Please design the loose cover for a 384-well culture tray. Measure from the centre of the tray's foot, Z up.

The tray's body is 123.96 x 81.68 mm at Z 2.41 and narrows by 1 degree a side to a flat deck at Z 14.35. The deck's edge is rounded R0.5, and the -X +Y corner is cut 6 mm. Well mouths reach X ±53.6 and Y ±35.6.

Staff must see the wells. Gas must get in, but no liquid may creep between wells during incubation. The cover must fit one way round only.

Another tray stands on top. Its foot is 127.76 x 85.48 mm outside and 124.76 x 82.48 mm inside, with a recess 1.21 mm deep. A full stack presses with 54 N and must not slide. Covers also stack on each other.

Centred, stay within the foot's outline, and above Z 6 for the jaws that carry the tray. Robots squeeze the cover's long sides with 15 N. Expect water, ethanol and sterilising radiation. Quantity: 1,000,000 a year.

Seeing the wells calls for a clear window, and a million a year for moulding: clear medical polystyrene, injection moulded with an even 1.2 mm wall and 1 degree of draft.

The skirt hangs 6.5 mm below the deck, to Z 7.85. It has 0.5 mm of real play a side and stays 0.3 mm inside the foot's outline. I estimate that a 15 N grip uses 0.37 mm of that play, which needs a test. The skirt follows the cut corner, so a turned cover can't seat.

Ten ribs, 6 mm long and 0.4 mm high, rest on the deck outside the wells. They hold the ceiling off the mouths and leave gas a way between them.

On top, a ridge 1 mm high enters the 1.21 mm recess with 0.3 mm a side, and another cover's skirt fits round it equally. Its crest is rounded R0.5 as a lead-in. Its outer root is square, so a sliding foot meets a wall. The foot bears on the shoulder outside the ridge.

The model, in build123d:

```python
"""Lid. Z 0 here is the skirt's lower edge, which sits at Z 7.85 above the tray's foot; X and Y are the tray's."""

from math import sqrt
from build123d import *

LENGTH = 127.76
WIDTH = 85.48
LEDGE = 1.9
BODY_L = LENGTH - 2 * LEDGE
BODY_W = WIDTH - 2 * LEDGE
CORNER_CUT = 6.0  # marks well A1 and keys the lid
FOOT_W = 1.5  # the rim on which the plate stands and stacks
DRAFT = 1.0
EDGE_R = 0.3
LEAD_IN = 0.5  # round on the deck's edge and on the lid's ridge: it guides a lid or a foot home
SKIRT_DROP, LID_R = 6.5, 2.0  # SBS lid: 7.85 of the plate stays free for fingers or jaws
LID_WALL = 1.2
LID_PLAY = 0.4  # a side, over the body
RIDGE_W, RIDGE_H, RIDGE_R = 0.8, 1.0, 1.3  # goes into the foot of the next plate, or the skirt of the next lid
STACK_PLAY = 0.3  # a side, round the ridge
VENT = 0.4  # between the well mouths and the ceiling
REST_L, REST_W = 6.0, 0.7  # ribs on which the lid rests
REST_INSET = 1.3  # from the body's outline, over the outer wall
SIDE_RESTS, SIDE_REST_PITCH = 3, 50.0
END_RESTS, END_REST_PITCH = 2, 60.0
BLEND_R = 0.2  # on the shoulder's edge, the ridge and the ribs
RIDGE_OUT = LEDGE - FOOT_W - STACK_PLAY  # beyond the body's outline
CEILING = SKIRT_DROP + VENT
SHOULDER = CEILING + LID_WALL
LID_H = SHOULDER + RIDGE_H


def outline(grow, radius=0):
    """The body's plan with its cut corner, grown by so much on every side, and rounded if a radius is given."""
    with BuildSketch(mode=Mode.PRIVATE) as plan:
        Rectangle(BODY_L + 2 * grow, BODY_W + 2 * grow)
        a1 = plan.vertices().group_by(Axis.X)[0].sort_by(Axis.Y)[-1]
        chamfer(a1, CORNER_CUT + grow * (2 - sqrt(2)))
        if radius:
            fillet(plan.vertices(), radius)
    return plan.sketch


def level(builder, z):
    """The edges that lie flat at that height."""
    return builder.edges().filter_by(lambda edge: all(abs(v.Z - z) < 0.001 for v in edge.vertices()))


with BuildPart() as lid:
    # Window and skirt
    with BuildSketch():
        add(outline(LID_PLAY + LID_WALL, LID_R))
    extrude(amount=SHOULDER, taper=DRAFT)
    with BuildSketch():
        add(outline(LID_PLAY, LID_R - LID_WALL))
    extrude(amount=CEILING, taper=DRAFT, mode=Mode.SUBTRACT)
    fillet(level(lid, CEILING), EDGE_R)
    fillet(level(lid, SHOULDER), BLEND_R)

    # Stacking ridge. Its outer root is left square, so that a sliding foot meets a wall and no ramp
    with BuildSketch(Plane.XY.offset(SHOULDER)):
        add(outline(RIDGE_OUT, RIDGE_R))
    extrude(amount=RIDGE_H, taper=DRAFT)
    fillet(level(lid, LID_H), LEAD_IN)
    with BuildSketch(Plane.XY.offset(SHOULDER)):
        add(outline(RIDGE_OUT - RIDGE_W, RIDGE_R - RIDGE_W))
    extrude(amount=RIDGE_H, mode=Mode.SUBTRACT)
    draft(lid.faces(Select.LAST).filter_by(Plane.XY, reverse=True), Plane.XY.offset(LID_H), DRAFT)
    window = lid.faces().filter_by(Plane.XY).sort_by(SortBy.AREA)[-2:].sort_by(Axis.Z)[-1]
    fillet(window.edges() + lid.faces().sort_by(Axis.Z)[-1].inner_wires()[0].edges(), BLEND_R)

    # Ribs that rest on the deck and leave a way for gas between them
    with BuildSketch(-Plane.XY.offset(CEILING)):
        with GridLocations(SIDE_REST_PITCH, BODY_W - 2 * REST_INSET, SIDE_RESTS, 2):
            SlotOverall(REST_L, REST_W)
        with GridLocations(BODY_L - 2 * REST_INSET, END_REST_PITCH, 2, END_RESTS):
            SlotOverall(REST_L, REST_W, rotation=90)
    extrude(amount=VENT, taper=DRAFT)
    fillet(lid.edges(Select.LAST).group_by(Axis.Z)[-1], BLEND_R)

result = lid.part
```
